This is the rotating top of a drone motor. It joins shaft, magnet ring and propeller, and turns clockwise seen from above. Heights are in mm from the motor's mounting seat.

- Magnet ring: 27.5 outside, 25.5 bore, top edge at 21.5. The magnets inside it end at 19.5.
- Shaft: 3.025 across from 23.5 to 29.5, above a 4.2 collar that ends at 23.5.
- Fixed windings reach up to 21.3 and out to radius 10.1. Cooling air must pass down to them.
- Propeller: underside at 28.5, hub 14.5 across and 8 high, bore 8.16 with two flats 6.96 apart. A 0.5 washer and an M5 x 0.8 nut with 7.5 of thread hold it. The nut must not work loose, and its hand is open.
- Loads: 0.11 N m, 5.8 N of lift, 9,000 rpm.
- 60,000 a year, outdoors.

Everything here is concentric and spins at 9,000 rpm, so the bell is turned from 6061 aluminium bar; windows and flats are milled afterwards. Steel would only add mass, since the ring carries the magnets' flux.

A spigot 25.46 mm across centres the bell in the ring and ends at 19.5, where the magnets end. The roof starts at 23.5, 2.2 mm over the windings, and is 2.5 mm thick. Six 5.5 mm windows let air through and leave bridges 3.2 mm wide.

The shaft is pressed into a 3 mm hole with 0.025 mm of interference. Above the 11 mm propeller seat stands an 8 mm journal with flats 6.8 mm apart, which drive the hub. It is 6.5 mm high, 1.5 mm less than the hub, so the nut clamps the propeller and not the journal.

The M5 stud ends at 43, which puts 6 mm of it in the nut. Drag turns the nut anticlockwise, so the thread is left-hand and tightens.

The model, in CadQuery:

```python
"""Bell CW."""

import math
import cadquery as cq

MOTOR_D = 27.5
SHAFT_D = 3
STATOR_Z = 7.5
STATOR_H = 12
RING_BORE = 25.5
RING_TOP = 21.5
BELL_TOP, BELL_ROOF, BELL_BORE = 26, 23.5, 23
BELL_WINDOWS, BELL_WINDOW_R, BELL_WINDOW_D = 6, 8.7, 5.5
PROP_SEAT_D, PROP_Z = 11, 28.5
JOURNAL_D = 8
JOURNAL_AF = 6.8
JOURNAL_H = 6.5
STUD_D = 5
STUD_TOP = 43
SHAFT_SPAN = (-2, 29.5)


def tan(degrees):
    return math.tan(math.radians(degrees))


def spun(points):
    """A (radius, z) outline revolved about z."""
    return cq.Workplane("XZ").polyline(points).close().revolve(360, (0, 0), (0, 1))


SHAFT_HOLE_TOP = SHAFT_SPAN[1] + 1.2
STUD_Z = PROP_Z + JOURNAL_H

rim, spigot, low, hole = MOTOR_D / 2, RING_BORE / 2 - 0.02, STATOR_Z + STATOR_H, SHAFT_D / 2
bell = spun([
    (0, SHAFT_HOLE_TOP + hole * tan(20)), (hole, SHAFT_HOLE_TOP), (hole, BELL_ROOF + 0.3), (hole + 0.3, BELL_ROOF),
    (BELL_BORE / 2, BELL_ROOF), (BELL_BORE / 2, low), (spigot - 0.3, low), (spigot, low + 0.3), (spigot, RING_TOP), (rim, RING_TOP),
    (rim, BELL_TOP - 1.2), (rim - 1.2, BELL_TOP), (PROP_SEAT_D / 2, BELL_TOP), (PROP_SEAT_D / 2, PROP_Z), (JOURNAL_D / 2, PROP_Z), (JOURNAL_D / 2, STUD_Z - 0.4),
    (JOURNAL_D / 2 - 0.4, STUD_Z), (STUD_D / 2, STUD_Z), (STUD_D / 2, STUD_TOP - 0.5), (STUD_D / 2 - 0.5, STUD_TOP), (0, STUD_TOP),
])

windows = (
    cq.Workplane("XY", origin=(0, 0, BELL_ROOF))
    .polarArray(BELL_WINDOW_R, 0, 360, BELL_WINDOWS)
    .circle(BELL_WINDOW_D / 2)
    .extrude(4)
)

# flats that drive the propeller
flats = (
    cq.Workplane("XY", origin=(0, 0, PROP_Z))
    .pushPoints([(0, s * (JOURNAL_AF / 2 + 1)) for s in (-1, 1)])
    .rect(JOURNAL_D, 2)
    .extrude(JOURNAL_H)
)

result = bell.cut(windows).cut(flats)
```
